Two plier levers cross at this part, and a coil spring sits round it. Let z = 0 be the plane midway between the levers.

The front lever fills z = 0.05 to 3.05 and has a reamed 7 mm hole. It must swing freely through 35° for the tool's life. The back lever fills z = −0.05 to −3.05 and has a 5.1 mm hole; it is to be fixed to this part. The spring's coils lie in front of the front lever, from z = 3.3 to 10.3. They are of 2 mm wire, 9.6 mm inside, tightening to 9.3 mm as the tool shuts, and they must stay on.

The worst load is 2600 N across the joint, when the levers hit their closing stop. A drop of oil is all the care it gets. 20,000 a year.

The joint must be tight on one lever and free on the other, so the rivet is stepped. A 6.9 mm journal runs in the 7 mm hole. It is 3.15 mm long, 0.15 mm more than the front lever's thickness, and its shoulder bears on the back lever. Setting the tail therefore clamps the back lever alone.

The tail is 5 mm thick and carries 2600 / 19.6 = 132 MPa in shear. It is formed to 7.5 mm across behind the lever.

In front, a 9 mm post overlaps the 7 mm hole by 1 mm all round and keeps the front lever on. It also guides the coils, with 0.3 mm left when they are tightest. The post is 7.5 mm long, and a 12 mm head covers more than half the wire.

It is cold headed from C10C wire, zinc plated, and set by orbital riveting, whose light thrust does not swell the journal.

The part in CadQuery (millimetres):

```python
"""Pivot rivet."""

import cadquery as cq

PLATE = 3
HUB_PLAY = 0.1
END_PLAY = 0.15
PIVOT_HEAD_D, PIVOT_HEAD_H, POST_H = 12, 1.8, 7.5
POST_D = 9
JOURNAL_D = 6.9
PIVOT_TAIL_D = 5
PIVOT_SET_D = 7.5
PIVOT_SET_H = 1.6


def rounded(corners):
    """A sketch from corners (x, y, radius)."""
    points = [corner[:2] for corner in corners]
    sketch = cq.Sketch().polygon([*points, points[0]])
    for x, y, radius in corners:
        if radius:
            sketch = sketch.vertices(cq.selectors.NearestToPointSelector((x, y, 0))).fillet(radius).reset()
    return sketch


def crowned(d, z, h):
    """Corners of a slightly crowned head that stands on z."""
    return [(0, z + h, 0), (d / 4, z + h, d), (d / 2, z + 0.7 * h, 0.5), (d / 2, z, 0.2)]


SHOULDER = -HUB_PLAY / 2
POST_FOOT = SHOULDER + PLATE + END_PLAY
POST_TOP = POST_FOOT + POST_H
PIVOT_RIVET = [*crowned(PIVOT_HEAD_D, POST_TOP, PIVOT_HEAD_H), (POST_D / 2, POST_TOP, 0.3), (POST_D / 2, POST_FOOT, 0.2),
               (JOURNAL_D / 2, POST_FOOT, 0), (JOURNAL_D / 2, SHOULDER, 0), (PIVOT_TAIL_D / 2, SHOULDER, 0)]
PIVOT_TAIL = (PIVOT_TAIL_D, SHOULDER - PLATE, PIVOT_SET_D, PIVOT_SET_H)


def set_tail(shank, z, d, h):
    return [(shank / 2, z, 0), (d / 2, z, 0.2), (d / 2, z - h, 0.5), (0, z - h, 0)]


corners = PIVOT_RIVET + set_tail(*PIVOT_TAIL)

result = cq.Workplane("XZ").placeSketch(rounded(corners)).revolve(360, (0, 0, 0), (0, 1, 0))
```
